- Presses a box's closed top flaps down beside the seam as the box passes under a case sealer's head. One roller works on each side.
- It sits against a vertical plate whose outer face is 48 mm from the seam.
- It turns on a fixed 10 mm steel axle, 25 mm above the head's underside, and must touch the box at that underside.
- The narrowest box reaches 80 mm from the seam; the roller must not overhang it.
- Boxes pass at 22 m/min.
- Load: up to 325 N if the head rests on the box.
- Cardboard dust, no greasing. 400 a year.

With dust about and nobody greasing it, I want a roller that is its own bearing. Acetal runs dry on steel and doesn't mark cardboard, so the part is one piece turned from acetal bar, with no bushes or seals.

The axle height sets the diameter at 50 mm. For the width I have 32 mm between the plate and the edge of the narrowest box, and I use 30 mm, which leaves room for play at the ends. The bore is reamed to 10.1 mm so that it stays free on the axle.

The full 325 N on a 30 × 10 mm bearing area is 1.1 MPa. At 22 m/min the roller turns about 140 times a minute, so the bore slides at only 0.07 m/s. The edges have a small 0.3 mm chamfer.

The part in OpenSCAD (millimetres):

```openscad
// Compression roller.

$fn = 96;

PRESS_D = 50;

d = PRESS_D;
bore = 10.1;
length = 30;
edge = 0.3;

rotate_extrude()
    polygon([
        [bore / 2, -length / 2],
        [d / 2 - edge, -length / 2],
        [d / 2, -length / 2 + edge],
        [d / 2, length / 2 - edge],
        [d / 2 - edge, length / 2],
        [bore / 2, length / 2]
    ]);
```
